Two parallel shafts carry the tooling of a pneumatic slide, and this is one of them; 2,000 are needed a year. From its front end, the first 5 mm sit in a plate, where an M5 screw enters 9.5 mm to hold it. Two butted 10 mm ball bushings, 58 mm long together, surround it from 11 mm when the slide is in and from 266 mm when it is out, and a bumper and stop collar grip it between 327 and 343 mm. With the slide lying flat, each shaft takes 5 N sideways at a point 12 mm ahead of its front end and may bend 1 mm there at most, for ten million double strokes in damp air; nothing may stand further back than 364 mm.

Balls need a hard track and damp air needs a stainless one, so the shaft is 420, induction hardened and ground to 9.99 mm. The last 12 mm at each end stay soft, as no ball runs there.

At full stroke the load hangs 292.5 mm ahead of the front bushing's centre. Bending there, and between bushing centres 29 mm apart, gives 0.47 mm at 5 N. An 8 mm shaft would give 1.1 mm and fail.

One diameter from end to end lets the shaft be ground centreless, and lets the collar slide anywhere along it. At 350 mm it stands 7 mm past the collar.

The front end has an M5 thread 11 mm deep, so the screw never bottoms. The tail has a 4 mm hexagon socket, 4 mm deep, which holds the shaft while that screw is tightened and saves milling flats across the track.

The part in OpenSCAD (millimetres):

```openscad
// Guide shaft.

$fn = 96;
eps = 0.01;

LEAD_IN = 0.5;
EDGE_BREAK = 0.3;
MOUTH = 0.2;  // countersink of the tapped hole
DRILL_POINT = 118;

SHAFT_D = 9.99;  // 10 g6
SHAFT_L = 350;

// A tapped hole: thread, tap drill, and the depth of each at full diameter.
SHAFT_HOLE_D = 5;
SHAFT_HOLE_DRILL = 4.2;
SHAFT_HOLE_DEPTH = 11;
SHAFT_HOLE_DRILLED = 13.5;

// A broached hexagon socket: its key and depth, and the pilot hole that takes the chips.
// In the tail; holds the shaft while its screw is turned.
SHAFT_SOCKET_KEY = 4;
SHAFT_SOCKET_DEPTH = 4;
SHAFT_SOCKET_DRILL = 4.1;
SHAFT_SOCKET_DRILLED = 5.5;

// How far a twist drill's point runs ahead of its full diameter.
function point_length(d) = d / 2 / tan(DRILL_POINT / 2);

// The room of a hole that goes down from z = 0: countersink, finished size, drilled size, point.
module stepped_hole(d, depth, drill, drilled, point = 0, mouth = MOUTH) {
    rotate_extrude()
        polygon([
            [0, eps],
            [d / 2 + mouth, eps],
            [d / 2 + mouth, 0],
            [d / 2, -mouth],
            [d / 2, -depth],
            [drill / 2, -depth],
            [drill / 2, -drilled],
            [0, -drilled - point]
        ]);
}

module tapped_hole(d, drill, depth, drilled) {
    stepped_hole(d, depth, drill, drilled, point_length(drill));
}

// The room of a socket that goes down from z = 0.
module hex_socket(key, depth, drill, drilled) {
    translate([0, 0, -depth])
        cylinder(r = key / 2 / cos(30), h = depth + eps, $fn = 6);
    stepped_hole(drill, drilled, drill, drilled, point_length(drill), EDGE_BREAK);
}

module shaft_blank() {
    r = SHAFT_D / 2;
    rotate_extrude()
        polygon([
            [0, 0],
            [r - EDGE_BREAK, 0],
            [r, EDGE_BREAK],
            [r, SHAFT_L - LEAD_IN],
            [r - LEAD_IN, SHAFT_L],
            [0, SHAFT_L]
        ]);
}

module shaft() {
    difference() {
        shaft_blank();
        rotate([180, 0, 0])
            tapped_hole(SHAFT_HOLE_D, SHAFT_HOLE_DRILL, SHAFT_HOLE_DEPTH, SHAFT_HOLE_DRILLED);
        translate([0, 0, SHAFT_L])
            hex_socket(SHAFT_SOCKET_KEY, SHAFT_SOCKET_DEPTH, SHAFT_SOCKET_DRILL, SHAFT_SOCKET_DRILLED);
    }
}

shaft();
```
